A spring keeps the knives of a shear together by pressing on the end of their steel shaft, and this small piece goes between the two. The shaft's end is 8 mm across; it rocks through 10.7° at every cut and moves 0.3 mm along its axis. The spring is 8 mm outside and 6 mm inside, pushes with 38 N, and its end sits 4.5 mm from the shaft. Round the spring is a knob with an 8.5 mm bore, whose mouth lies 3 mm from the shaft's end. The rocking must not reach the spring or unscrew the knob. No oil is allowed; 300 are needed a year.

The rocking has to end at the contact with the shaft, so that contact gets the smallest friction radius. The nose is a flat only 4 mm across: 38 N on 12.6 mm² is 3 MPa, light for phosphor bronze on steel. It runs dry, so friction may reach 0.35; at a mean radius of 1.33 mm it then passes on 0.018 N m. The spring bears on the body at a radius of 3.5 mm and holds 2.6 times as much at the same friction, so the slip stays at the nose. The knob's M12 x 1 thread, under the same 38 N, takes about 0.03 N m to unscrew even at a friction of 0.15.

Behind the nose the body is 8.3 mm in diameter and slides in the knob's 8.5 mm bore, which it enters by 1.5 mm, so it stays in line with the shaft. On the other side a spigot, 5.7 mm across and 3 mm long, centres the spring from within.

It is a plain turned part from bar, complete in its turning operation. Small chamfers on body and spigot help it into the bore and the spring.

The part in FreeCAD (millimetres):

```python
"""Thrust button. Its small nose keeps the shaft's rocking away from spring and knob"""

import FreeCAD as App
import Part
from FreeCAD import Vector

LEAD_IN = 0.3  # chamfer of the body's edge toward the spring
BUTTON_D, BUTTON_L, BUTTON_NOSE_D, BUTTON_NOSE_L, BUTTON_SPIGOT_D, BUTTON_SPIGOT_L = 8.3, 4.5, 4, 0.5, 5.7, 3


def round_body(*profile):
    """A solid of revolution about z, from corners (diameter, z)."""
    points = [Vector(d / 2, 0, z) for d, z in profile]
    face = Part.Face(Part.makePolygon(points + points[:1]))
    return face.revolve(Vector(0, 0, 0), Vector(0, 0, 1), 360)


def closed(profile):
    """A profile with both its ends led to the axis."""
    return [(0, profile[0][1]), *profile, (0, profile[-1][1])]


def button_profile():
    """Diameters along z, from the spring's spigot to the nose at z = 0."""
    tip = BUTTON_L + BUTTON_SPIGOT_L
    return [(BUTTON_SPIGOT_D - 1, tip), (BUTTON_SPIGOT_D, tip - 0.5), (BUTTON_SPIGOT_D, BUTTON_L), (BUTTON_D - 2 * LEAD_IN, BUTTON_L), (BUTTON_D, BUTTON_L - LEAD_IN),
            (BUTTON_D, BUTTON_NOSE_L), (BUTTON_NOSE_D, 0)]


result = round_body(*closed(button_profile()))
Part.show(result)
```
